- Closes the front of a U-shaped shelf under a vacuum blower and carries the blower's front foot.
- Datum: the blower's upright axis. The front foot is 202 mm in front of it, on the centre line.
- Two side rails run forward, their centre lines 175 mm to the left and right. They are steel box sections, 50 mm high and 30 mm wide, and end in 45° mitres at the front corners.
- The foot's M10 bolt passes up through a spacer. The spacer has a spigot of 17 mm diameter and 49.7 mm length, which reaches through this part and takes the bolt's clamping.
- Load at the foot: 250 N, with shocks counted.
- Spray and vibration.
- 30 a year.

The side rails' mitres settle the outline: the same 50 × 30 mm section, standing upright, sawn at 45° at both ends. It is 350 mm long on its centre line and 380 mm along its outer face. S355 tube welds to its neighbours, and the closed corners keep water out of the joints.

A 3 mm wall is ample. At mid-span 250 N × 350 / 4 gives 22 N m. Where the hole has taken most of the top and bottom walls, that is about 8 MPa.

The only machining is one upright 17.5 mm hole through both walls, in the middle. It lets the spacer's 17 mm spigot through, so the bolt clamps on the spigot and doesn't crush the hollow section. The rail is powder-coated with the shelf.

The model, in CadQuery:

```python
"""Front rail. The origin is the middle of the rail, 202 mm in front of the blower's axis; x runs along the rail, z points forward and y down."""

import math
import cadquery as cq

BLOWER_FOOT_R = 202
CRUSH_D = 17
RAIL_W = 30
RAIL_H = 50
RAIL_WALL = 3


def polar(r, angle):
    return r * math.cos(math.radians(angle)), r * math.sin(math.radians(angle))


def circle_of(d, count, start=0):
    return [polar(d / 2, start + 360 * k / count) for k in range(count)]


def square_tube(w, h, wall, start, end, mitres=(0, 0)):
    """A hollow section along x; a mitre of +1 or -1 makes its top or its bottom longer by 45 degrees."""
    length = end - start + 2 * h
    middle = ((start + end) / 2, 0, 0)
    bore = (
        cq.Workplane("XY", origin=middle)
        .box(length, w - 2 * wall, h - 2 * wall)
        .edges("|X")
        .fillet(wall)
    )
    side_view = (
        cq.Workplane("XZ")
        .polyline([
            (start - mitres[0] * h, h),
            (end + mitres[1] * h, h),
            (end - mitres[1] * h, -h),
            (start + mitres[0] * h, -h),
        ])
        .close()
        .extrude(w, both=True)
    )
    return (
        cq.Workplane("XY", origin=middle)
        .box(length, w, h)
        .edges("|X")
        .fillet(2 * wall)
        .cut(bore)
        .intersect(side_view)
    )


BLOWER_FEET = circle_of(2 * BLOWER_FOOT_R, 3, 90)
RAIL_X = BLOWER_FEET[2][0]
CRUSH_HOLE = CRUSH_D + 0.5

rail = square_tube(RAIL_H, RAIL_W, RAIL_WALL, -RAIL_X, RAIL_X, (1, 1)).cut(
    cq.Workplane("XZ").circle(CRUSH_HOLE / 2).extrude(RAIL_H, both=True)
)

result = rail
```
